Two of these blades form a rotor that turns counter-clockwise, seen from above, on a beginner's folding drone. Each hangs on a round post 5.2 mm from the motor's axis. The post is 3.5 mm across at the bottom and 3.65 mm at the top, and 3.7 mm high between the motor and a link above it; the blade must swing on it freely so that it can be folded away. A pair lifts 0.40 N in hover at 6,450 rpm and 0.77 N at 8,900. Nothing else stands within 65 mm of the motor's axis at blade height. It will hit fingers, furniture and grass, and must not cut skin. Four per aircraft means 400,000 a year.

Lift at modest power wants a long blade, so the tip is 56 mm from the pivot, which makes a 122 mm rotor and keeps about 4 mm clear of the limit. Nylon bends in a strike where a stiffer plastic would snap.

The chord is widest, 15.7 mm, near the middle. The blade is set at about 20° there and flattens to 11° at the tip, where it moves fastest. The higher edge leads in counter-clockwise rotation. Thickness falls from 1.6 mm at the root to 0.75 mm at the tip, but both edges keep a blunt land of 0.55 mm, for fingers and so that the mould fills.

The root is a ring 5.8 mm across and 3.5 mm high, leaving 0.2 mm of end play, with a 3.8 mm bore. A blade of about 0.7 g, centred 30 mm from the axis, pulls with 18 N at 8,900 rpm. The ring's two 1 x 3.5 mm walls see under 3 MPa.

The model, in FreeCAD:

```python
"""Blade B."""

import FreeCAD as App
import Part
from FreeCAD import Vector

ROOT_D = 5.8
ROOT_H = 3.5
HUB_POST_D = 3.6
BLADE = [  # from the pivot; leading and trailing edge: distance aside, height; thickness
    (2.2, 1.5, 1.5, 2.4, 1.3, 1.6),
    (4.5, 3.4, 2.9, 3.1, 0.9, 1.4),
    (10, 6.3, 5.3, 4.3, 0.4, 1.2),
    (17, 6.7, 7.3, 4.5, -0.8, 1.1),
    (26, 6.3, 8.4, 4.3, -1.1, 1.0),
    (36, 5.6, 8.2, 4.0, -0.4, 0.9),
    (47, 4.6, 6.3, 3.7, 0.8, 0.85),
    (54, 3.6, 4.1, 3.5, 1.8, 0.8),
    (56, 2.8, 3.1, 3.3, 2.1, 0.75),
]
BLADE_EDGE, BLADE_CAMBER = 0.55, 0.045


def blend(rows, at):
    """The row at a station, on curves through the given rows that never overshoot them."""
    rates = [[(v - u) / (b[0] - a[0]) for u, v in zip(a, b)] for a, b in zip(rows, rows[1:])]
    slopes = [rates[0], *([2 * p * q / (p + q) if p * q > 0 else 0 for p, q in zip(a, b)] for a, b in zip(rates, rates[1:])), rates[-1]]
    k = max(i for i in range(len(rows) - 1) if rows[i][0] <= at)
    step = rows[k + 1][0] - rows[k][0]
    t = (at - rows[k][0]) / step
    return [(1 + 2 * t) * (1 - t) ** 2 * a + t * (1 - t) ** 2 * step * p + t * t * (3 - 2 * t) * b + t * t * (t - 1) * step * q
            for a, b, p, q in zip(rows[k], rows[k + 1], slopes[k], slopes[k + 1])]


def bezier(points):
    curve = Part.BezierCurve()
    curve.setPoles(points)
    return curve.toShape()


def blade_section(at):
    """A cambered section with a blunt land at each edge."""
    x, lead, trail, z_lead, z_trail, thick = blend(BLADE, at)
    nose, tail = Vector(x, -lead, z_lead), Vector(x, trail, z_trail)
    arch = 2 * BLADE_CAMBER * (lead + trail)

    def line(edge, bulge):
        return [nose + Vector(0, 0, edge), nose * 0.6 + tail * 0.4 + Vector(0, 0, arch + bulge), tail + Vector(0, 0, edge)]

    top, low = line(BLADE_EDGE / 2, thick - BLADE_EDGE / 2), line(-BLADE_EDGE / 2, BLADE_EDGE / 2 - thick)
    return Part.Wire([
        bezier(top),
        Part.LineSegment(top[-1], low[-1]).toShape(),
        bezier(low[::-1]),
        Part.LineSegment(low[0], top[0]).toShape(),
    ])


BLADE_STATIONS = [2.2, 3.3, 4.5, 6.2, 8, 10, 13, 17, 21.5, 26, 31, 36, 41.5, 47, 51, 54, 55, 56]


def make_blade_a():
    """Turns clockwise, seen from above."""
    blade = Part.makeLoft([blade_section(x) for x in BLADE_STATIONS], True, False, False, 8)
    root = Part.makeCylinder(ROOT_D / 2, ROOT_H, Vector(0, 0, 0.1))
    hole = Part.makeCylinder((HUB_POST_D + 0.2) / 2, 5)
    return blade.fuse(root).removeSplitter().cut(hole).removeSplitter()


result = make_blade_a().mirror(Vector(0, 0, 0), Vector(0, 1, 0))
Part.show(result)
```
